Wheel and mop drives of a robot vacuum use the same double gear in five places, so 250,000 are needed a year. Each must reduce 4:1 from a 12-tooth pinion, 24 mm away, and drive the next gear with 12 teeth of its own: one of 48 teeth at 24 mm, or of 36 at 19.2 mm. All teeth are module 0.8 at 20°. It turns on a fixed 3 mm steel pin in a greased case, with 11.4 mm of length and 40.5 mm across. The worst load is 1 N·m on the 48-tooth output, over 5.7 mm of tooth width; the highest speed is 2,500 rpm. It should run quietly.

At a quarter of a million a year, one moulded gear for all five places pays for a precise mould. Acetal slides well on steel, so the 3.1 mm bore runs straight on the pin without a bush.

The large gear has 48 teeth and is 4.5 mm wide; the small one has 12 and is 6.5 mm wide. Together they are 11 mm long, which leaves 0.4 mm of end play. Twelve teeth would be undercut at 20°, so their profile is shifted out by 0.3 module, and the large gear's in by as much. The centre distance stays 24 mm.

The output's 1 N·m gives 1,000 / 19.2 = 52 N on a small tooth. With sharp corners at its root the tooth would be thinner there, the form factor only about 0.23 and the stress 52 / (5.7 × 0.8 × 0.23) = 50 MPa, which the notch would raise further. So the tooth roots of both gears have fillets of 0.3 mm radius, which clear the mating teeth. They bring the form factor to about 0.3, and the root sees 52 / (5.7 × 0.8 × 0.3) = 38 MPa, which acetal bears as a peak.

A recess thins the large gear to a 2 mm web, close to its 2.5 mm rim, so it cools evenly and stays round. The gate is on the face, away from the teeth.

CAD program (CadQuery, mm):

```python
"""Cluster gear."""

import math
import cadquery as cq

WALL = 2  # the robot's mouldings
MODULE, SHIFT, BACKLASH = 0.8, 0.3, 0.14
ROOT_R = 0.3  # fillets at the tooth roots
SMALL_TEETH = 12
BIG_TEETH = 48
BIG_W = 4.5
SMALL_W = 6.5
PIN_D = 3


def cos(angle):
    return math.cos(math.radians(angle))


def tan(angle):
    return math.tan(math.radians(angle))


def gear(teeth, z=0):
    """Involute teeth at 20 degrees, the first on +x; the pinions' profile is shifted out, the wheels' in."""
    shift = SHIFT if teeth == SMALL_TEETH else -SHIFT
    pitch = MODULE * teeth / 2
    base, tip, root = pitch * cos(20), pitch + MODULE * (1 + shift), pitch - MODULE * (1.25 - shift)
    involute = lambda r: math.tan(math.acos(base / r)) - math.acos(base / r)
    half = lambda r: (MODULE * (math.pi / 2 + 2 * shift * tan(20)) - BACKLASH / 2) / (2 * pitch) + involute(pitch) - involute(max(r, base))
    on = lambda r, angle: (r * math.cos(angle), r * math.sin(angle))
    middle = root + ROOT_R  # the fillets' centres lie at this radius
    along = math.sqrt(max(middle ** 2 - base ** 2, 0)) - ROOT_R
    if along > 0:  # the fillet ends on the involute
        end, aside = math.hypot(base, along), math.atan((along + ROOT_R) / base) - math.atan(along / base)
    else:  # it ends on the straight flank below
        end, aside = math.sqrt(middle ** 2 - ROOT_R ** 2), math.asin(ROOT_R / middle)
    foot, turn = max(base, end), half(end) + aside
    flank = (foot + tip) / 2

    # the middle of the fillet's arc, as radius and angle
    a, b, c = [cq.Vector(*on(r, angle)) for r, angle in ((end, half(end)), (root, turn), (middle, turn))]
    bend = c + (a + b - c * 2).normalized() * ROOT_R
    bend_r, bend_turn = math.hypot(bend.x, bend.y), math.atan2(bend.y, bend.x)

    profile = cq.Workplane("XY", origin=(0, 0, z)).moveTo(*on(root, -turn))
    for k in range(teeth):
        at = k * math.tau / teeth
        if k > 0:
            profile = profile.lineTo(*on(root, at - turn))
        profile = profile.threePointArc(on(bend_r, at - bend_turn), on(end, at - half(end)))
        if foot > end:
            profile = profile.lineTo(*on(foot, at - half(foot)))
        profile = (
            profile.threePointArc(on(flank, at - half(flank)), on(tip, at - half(tip)))
            .lineTo(*on(tip, at + half(tip)))
            .threePointArc(on(flank, at + half(flank)), on(foot, at + half(foot)))
        )
        if foot > end:
            profile = profile.lineTo(*on(end, at + half(end)))
        profile = profile.threePointArc(on(bend_r, at + bend_turn), on(root, at + turn))
    return profile.close()


def make_cluster_gear():
    depth = BIG_W - WALL
    inset = depth * tan(2)
    pocket = (
        cq.Workplane("XZ")
        .polyline([(7 / 2, 0), (31 / 2, 0), (31 / 2 - inset, depth), (7 / 2 + inset, depth)])
        .close()
        .revolve(360, (0, 0), (0, 1))
    )
    return (
        gear(BIG_TEETH).extrude(BIG_W)
        .union(gear(SMALL_TEETH, BIG_W).extrude(SMALL_W))
        .cut(pocket)
        .faces(">Z").workplane(origin=(0, 0, 0))
        .hole(PIN_D + 0.1)
    )


result = make_cluster_gear()
```
